A bench-top opener for wafer pods needs a closed underside that guards its drive and stands on four 30 mm feet, 5 mm high, at (±131, ±131) mm from its centre. The part hangs from a flat frame 360 mm square, 64 mm above the bench, with M4 threads at (±172, ±95) and (±95, ±172); it must clear a gearbox that reaches 54.8 mm below the frame and a button box 120 mm wide and 48 mm deep that comes in from −x as far as x = −156, and it takes an 8 mm power inlet at x = −85 in its +y side and a ground terminal at (100, 135). With its pod the opener weighs up to 11 kg, or 27 N a foot; 300 a year are built, carried by hand and wiped with isopropanol.

For 300 a year a laser-cut blank and a press brake need no tooling of their own. I use 1.52 mm aluminium 5052, which takes a 1.6 mm bend radius without cracking.

The tray is 59 mm deep, which leaves 2.7 mm between gearbox and floor. Its walls lean out by 6°, from 318 mm at the floor to 330 mm, and end in flanges 354 mm wide. There the screw heads lie flat between bend and edge.

The corners stay open seams of 0.3 mm, with a relief at each bend. They need no welding, since the screwed flanges hold all four walls. The walls at +y and −y lap over the ends of the other two.

A notch 121 mm wide clears the button box by 0.5 mm a side. Feet and ground terminal get 5.4 mm holes for clinch nuts, because the sheet would hold only two turns of an M4 thread. Hands meet the flanges and seams, so their edges are broken by 0.2 mm.

CAD program (CadQuery, mm):

```python
"""Tray. One blank: four walls folded up, each with a flange folded outward; the corners are open seams.
z = 0 is the underside of its floor, 5 mm above the bench."""

from math import cos, radians, sin, tan
import cadquery as cq


def polar(radius, angle):
    return radius * cos(radians(angle)), radius * sin(radians(angle))


def slope(angle):
    return tan(radians(angle))


def corners(x, y):
    return [(x, y), (-x, y), (-x, -y), (x, -y)]


def mirrored(half):
    """A closed outline from its half on the side of +u."""
    return [*half, *[(-u, v) for u, v in reversed(half) if u]]


M4_CLEAR = 4.5
PANEL_PLAY = 0.2
FRAME_T = 20
DECK_TOP = 84
FRAME_Z = DECK_TOP - FRAME_T
LOBE_L = 48
BOX_H = 48
BOX_HALF = 60
SHEET_T, BEND_R, SEAM, RELIEF = 1.52, 1.6, 0.3, 1
FOOT_H = 5
FEET = corners(131, 131)
TRAY_FLOOR_W, TRAY_LEAN, TRAY_FLANGE_W = 318, 6, 354
TRAY_H = FRAME_Z - FOOT_H
TRAY_CORNER_R, TRAY_EDGE_BREAK = 2, 0.2
TRAY_FOLD, TRAY_NOTCH_HALF, TRAY_NOTCH_Z = 90 - TRAY_LEAN, BOX_HALF + 0.5, TRAY_H - BOX_H - 0.5
TRAY_SCREWS = corners(172, 95) + corners(95, 172)
CLINCH_D = 5.4
INLET_D = 8
TRAY_EARTH = (100, 135)
INLET_X, INLET_H = -85, 30
INLET_PLACE = cq.Plane(
    origin=(INLET_X, TRAY_FLOOR_W / 2 + INLET_H * slope(TRAY_LEAN), INLET_H),
    xDir=(1, 0, 0),
    normal=(0, 1, -slope(TRAY_LEAN)),
)


def rods(points, d, z0, z1):
    return cq.Workplane("XY", origin=(0, 0, z0)).pushPoints(points).circle(d / 2).extrude(z1 - z0)


def tray_section():
    """Through one wall: the middles of its lower and upper bend, and where its outer and its inner face begin and end."""
    outer_r, out = BEND_R + SHEET_T, cq.Vector(*polar(1, -TRAY_LEAN))
    low = cq.Vector(TRAY_FLOOR_W / 2 - outer_r * slope(TRAY_FOLD / 2), outer_r)
    high = cq.Vector(TRAY_FLOOR_W / 2 + (TRAY_H - SHEET_T) * slope(TRAY_LEAN) + BEND_R * slope(TRAY_FOLD / 2), TRAY_H - outer_r)
    return low, high, (low + out * outer_r, high - out * BEND_R), (low + out * BEND_R, high - out * outer_r)


def tray_wall(turn):
    """One end of a wall, as (along it, up it): each of its two bends has a relief. Front and back lap over the other two walls."""
    low, _, outside, inside = tray_section()
    height, root, flange = (outside[1] - outside[0]).Length, low.x - RELIEF, inside[1].x - 2 * RELIEF
    foot = outside[0].x if turn % 180 else inside[0].x - SEAM
    seam = [(foot + up * sin(radians(TRAY_LEAN)), up) for up in (RELIEF, height - RELIEF)]
    return [(root, 0), (root, RELIEF), *seam, (flange, height - RELIEF), (flange, height)]


def tray_bend(middle, start, half, flange=0):
    """A bend about its middle, with a flat flange that goes on from its start."""
    outer_r, halfway, end = BEND_R + SHEET_T, start + TRAY_FOLD / 2, start + TRAY_FOLD
    profile = (
        cq.Workplane("XZ", origin=(middle.x, 0, middle.y))
        .moveTo(*polar(BEND_R, end))
        .threePointArc(polar(BEND_R, halfway), polar(BEND_R, start))
    )
    if flange:
        profile = profile.lineTo(flange, BEND_R).lineTo(flange, outer_r)
    return (
        profile.lineTo(*polar(outer_r, start))
        .threePointArc(polar(outer_r, halfway), polar(outer_r, end))
        .close()
        .extrude(half, both=True)
    )


low, high, outside, _ = tray_section()
wall_plane = cq.Plane(origin=(outside[0].x, 0, outside[0].y), xDir=(0, 1, 0), normal=(1, 0, -slope(TRAY_LEAN)))

tray = (
    cq.Workplane("XY")
    .box(2 * low.x, 2 * low.x, SHEET_T, centered=(True, True, False))
    .cut(rods(corners(low.x, low.x), 2 * RELIEF, 0, SHEET_T))
)
for turn in (0, 90, 180, 270):
    wall = tray_wall(turn)
    for piece in (
        cq.Workplane(wall_plane).polyline(mirrored(wall)).close().extrude(-SHEET_T),
        tray_bend(low, -90, wall[0][0]),
        tray_bend(high, 90, wall[-1][0], TRAY_FLANGE_W / 2 - high.x),
    ):
        tray = tray.union(piece.rotate((0, 0, 0), (0, 0, 1), turn))

tray = (
    tray.edges("|Z")
    .filter(lambda e: max(abs(e.Center().x), abs(e.Center().y)) > TRAY_FLANGE_W / 2 - RELIEF)
    .fillet(TRAY_CORNER_R)
)

# notch for the button box
tray = tray.cut(
    cq.Workplane("XY")
    .box(LOBE_L, 2 * TRAY_NOTCH_HALF, TRAY_H, centered=(True, True, False))
    .translate((-TRAY_FLANGE_W / 2, 0, TRAY_NOTCH_Z))
)

brim = (
    tray.edges("not |Z")
    .filter(lambda e: max(abs(e.Center().x), abs(e.Center().y)) > high.x + RELIEF)
    .vals()
)
seams = []
for x, y in corners(outside[1].x, outside[1].x):
    corner = cq.Vertex.makeVertex(x, y, TRAY_H / 2)
    seams += sorted(tray.edges().vals(), key=corner.distance)[:3]
# hands meet the flanges and the three outer edges of each seam when the unit is carried
tray = tray.newObject(brim + seams).chamfer(TRAY_EDGE_BREAK)

tray = (
    tray.cut(rods(TRAY_SCREWS, M4_CLEAR, TRAY_H - SHEET_T, TRAY_H))
    .cut(rods([*FEET, TRAY_EARTH], CLINCH_D, 0, SHEET_T))
    .cut(
        cq.Workplane(INLET_PLACE)
        .workplane(offset=1)
        .circle((INLET_D + PANEL_PLAY) / 2)
        .extrude(-SHEET_T - 2)
    )
)

result = tray
```
